A hoist mast turns about a fixed post to swing a vacuum chamber's lid aside. This plate closes its top. Datum: post axis, x away from the chamber.

A 100 x 150 x 24 mm ball bearing sits in it, flush with its upper face, and takes about 2 kN sideways. Below, a 150 mm square tube is welded on round the post. A screw jack stands on top at (−210, 25), held from below by four M8 screws on an 84 mm square. Its 24 mm screw passes down through the plate, and the jack presses down with up to 8 kN. A rubber-tipped stop with an M6 stud hangs underneath at (−127, 0). Sheet covers lie against both sides at y = ±113 and fold round the plate's ends at x = −285 and 105, each with M5 screws at x = −240 and 60. Ten a year.

The jack stands well outside the tube, so the plate is a bracket. Its load acts 210 − 75 = 135 mm beyond the tube's face: 8,000 N × 135 mm = 1.08 kN·m. A plate 226 mm wide and 30 mm thick takes that at 32 MPa. The same 30 mm holds the 24 mm bearing and leaves a 6 mm lip under its outer ring, with a 136 mm hole for the post.

S235 welds easily to the tube. The outline, x from −285 to 105 mm, is plasma cut. Edges, bearing seat and holes are machined after welding, because the heat would pull a finished seat out of line with the mast's lower one.

The jack's screw gets a 30 mm hole and its M8 screws plain 9 mm ones. The stop's M6 thread is 16 mm deep from below. The covers' M5 threads go 14 mm into the side edges, so no brackets are needed.

The part in OpenSCAD (millimetres):

```openscad
// Mast head.

$fn = 96;
eps = 0.01;

CLEAR_8 = 9;
BEARING_OUTSIDE = 150;  // 6020
BEARING_WIDTH = 24;
TIGHT = 0.02;
LEAD_IN = 0.5;
RAIL_H = 30;  // overall height, size 20
MAST_W = 150;
MAST_PLATE_T = 30;
MAST_FRONT = -285;
MAST_BACK = 105;
MAST_HALF = 113;
MAST_COVER_SCREW_X = [-240, 60];
RAIL_PAD_T = 12;
HOIST_CARRIAGE_T = 20;
HOIST_CARRIAGE_X = -MAST_W / 2 - RAIL_PAD_T - RAIL_H;
JACK = [-210, 25];
JACK_SCREWS = [84, 84];
JACK_SCREW_D = 24;
MAST_BEARING_LIP = 7;
HOIST_TAP_COVER = 14;  // depths
HOIST_TAP_BUFFER = 16;

module through_bore(d) {
    translate([0, 0, -eps])
        cylinder(d = d, h = MAST_PLATE_T + 2 * eps);
}

// A bore along z, with a lead-in, that grips a ring or pin of that size.
module press_seat(d, face, floor, tight = TIGHT) {
    r = (d - tight) / 2;
    rotate_extrude()
        polygon([
            [0, floor],
            [r, floor],
            [r, face - LEAD_IN],
            [r + LEAD_IN + eps, face + eps],
            [0, face + eps]
        ]);
}

module mast_plate(face, floor) {
    difference() {
        linear_extrude(MAST_PLATE_T)
            offset(r = 4) offset(delta = -4)
                translate([MAST_FRONT, -MAST_HALF])
                    square([MAST_BACK - MAST_FRONT, 2 * MAST_HALF]);

        through_bore(BEARING_OUTSIDE - 2 * MAST_BEARING_LIP, $fn = 288);
        press_seat(BEARING_OUTSIDE, face, floor, $fn = 288);

        for (side = [-1, 1], x = MAST_COVER_SCREW_X)
            translate([x, side * (MAST_HALF - HOIST_TAP_COVER), MAST_PLATE_T / 2])
                rotate([-90 * side, 0, 0])
                    cylinder(d = 5, h = HOIST_TAP_COVER + eps);
    }
}

difference() {
    mast_plate(MAST_PLATE_T, MAST_PLATE_T - BEARING_WIDTH);

    translate(JACK) {
        through_bore(JACK_SCREW_D + 6);
        for (i = [-1, 1], j = [-1, 1])
            translate([i * JACK_SCREWS[0] / 2, j * JACK_SCREWS[1] / 2])
                through_bore(CLEAR_8);
    }

    translate([HOIST_CARRIAGE_X - HOIST_CARRIAGE_T / 2, 0, -eps])
        cylinder(d = 6, h = HOIST_TAP_BUFFER + eps);
}
```
